A 9.6 kg head hangs in front of an aluminium column and is cranked up and down it. Two of these keys, on the back of the head's cross beam, guide it on the column's front face.

Heights are from the underside of the shelf below the beam.
- Column: anodised, with upright grooves 8.2 mm wide between 3 mm lips, 12 mm deep inside.
- Beam: its back runs 2 mm from the column. It has an upright seat 16.1 mm wide and 1 mm deep. M4 screws at heights 25 and 95 mm reach 8 mm beyond the seat's floor.
- Free height for the key: 0 to 127 mm.
- The overhang makes a tilting moment of 15 N m. Other guides hold the top at 106 mm; these two keys press on the column below.
- Play toward the column 0.15 mm; no lubrication.
- 300 a year.

Dry sliding on anodised aluminium suits acetal, milled from bar. The section is a T: a flange 16 mm wide that slides on the column's face, and a 7.9 mm tongue that steers in the 8.2 mm groove.

Seat and gap make 3 mm of room, so a 2.85 mm flange leaves the play asked for. The whole key is 10 mm high, which puts the tongue 7 mm into the groove, past the lips and clear of the floor.

Length matters most at the bottom. Starting level with the shelf's underside, the key uses the full 106 mm below the upper guides: 15 / 0.106 / 2 = 71 N on each. Starting at the beam, 10 mm higher, would make it 78 N. I make it 120 mm long. M4 threads run right through at 70 mm pitch, and the tongue's ends have 2 mm corners.

CAD program (FreeCAD, mm):

```python
"""Long guide key. It lies along x, centred: x = -60 is its lower end, at height 0, and z = 0 lies on the seat's floor."""

import FreeCAD as App
import Part
from FreeCAD import Vector

SIDES = (-1, 1)
PROFILE_R = 2
KEY_W = 16
KEY_FLANGE = 2.85
KEY_TONGUE = 7.9
KEY_H = 10
LONG_KEY_L, LONG_KEY_PITCH = 120, 70  # the front keys reach down to the shelf's underside, so that the head's overhang doesn't lock them


def key_holes(pitch):
    return [Part.makeCylinder(4 / 2, KEY_H, Vector(end * pitch / 2, 0, 0)) for end in SIDES]


length = LONG_KEY_L
pitch = LONG_KEY_PITCH

flange = Part.makeBox(length, KEY_W, KEY_FLANGE, Vector(-length / 2, -KEY_W / 2, 0))
tongue = Part.makeBox(length, KEY_TONGUE, KEY_H, Vector(-length / 2, -KEY_TONGUE / 2, 0))
tongue = tongue.makeFillet(PROFILE_R, [e for e in tongue.Edges if e.BoundBox.ZLength > KEY_H / 2])
part = flange.fuse(tongue).removeSplitter()
part = part.cut(key_holes(pitch))

result = part
Part.show(result)
```
